A thumb screw keeps each half of a graphite mould from sliding off its pins, and this bracket carries the screw. It swivels on a 14 mm journal between a steel plate and a collar 5 mm in front of it, sharing that gap with a wave washer squeezed to 1 mm. Taking the pin's axis and the plate's face as datum, the screw's axis crosses the pin's at right angles, 24 mm from the plate. The screw is M8, 30 mm long under its head, and runs in a standard M8 nut, 6.8 mm high, on the bracket's outer side. Its tip must reach the pin's surface, 4.75 mm from the axis. The mould's side stands 12.7 mm from the axis. The screw is tightened with 1 N m, and the bracket must turn at least 90 degrees. It works outdoors near hot spatter; 2,000 are needed a year.

An angle cut from 4 mm S355 plate and bent once does the job without tooling, and fills the room that the washer leaves on the journal. The swivel hole is 14.5 mm, so the bracket still turns after painting.

The upright leg's outer face is 26 mm from the pin's axis. With the nut welded on, the stack ends at 32.8 mm, while the screw reaches 34.75 mm when its tip touches the pin, so 2 mm is spare. The leg's inner face, at 22 mm, clears the mould by 9.3 mm.

The bend has an inside radius of 7.5 mm, and both holes lie more than 7 mm from it, so they stay round. An 8.5 mm hole passes the screw. The strip is 28 mm wide, with its free corners rounded to 5 mm.

CAD program (CadQuery, mm):

```python
"""Bracket. It swivels about z; the thumb screw comes in along -x, through the nut that is welded on outside."""

import cadquery as cq

JOURNAL_D = 14
BRACKET_T, BRACKET_W, BRACKET_R, BRACKET_CORNER = 4, 28, 7.5, 5
BRACKET_IN, BRACKET_OUT, BRACKET_L = 13, 26, 38
SWIVEL_HOLE, THUMB_HOLE = JOURNAL_D + 0.5, 8.5
THUMB_Y = 24

x, z = BRACKET_OUT - BRACKET_T, BRACKET_T
bracket = (
    cq.Workplane("XZ")
    .polyline([
        (-BRACKET_IN, 0), (BRACKET_OUT, 0), (BRACKET_OUT, BRACKET_L),
        (x, BRACKET_L), (x, z), (-BRACKET_IN, z),
    ])
    .close()
    .extrude(BRACKET_W / 2, both=True)
)

# The bend, inside and outside
bracket = bracket.edges(cq.selectors.NearestToPointSelector((x, 0, z))).fillet(BRACKET_R)
bracket = bracket.edges(cq.selectors.NearestToPointSelector((BRACKET_OUT, 0, 0))).fillet(BRACKET_R + BRACKET_T)

# The corners at both ends of the strip
bracket = bracket.edges("(|X and >Z) or (|Z and <X)").fillet(BRACKET_CORNER)

swivel_hole = cq.Workplane("XY").circle(SWIVEL_HOLE / 2).extrude(BRACKET_T)
thumb_hole = (
    cq.Workplane("YZ", origin=(BRACKET_OUT, 0, THUMB_Y))
    .circle(THUMB_HOLE / 2)
    .extrude(-BRACKET_T)
)

result = bracket.cut(swivel_hole).cut(thumb_hole)
```
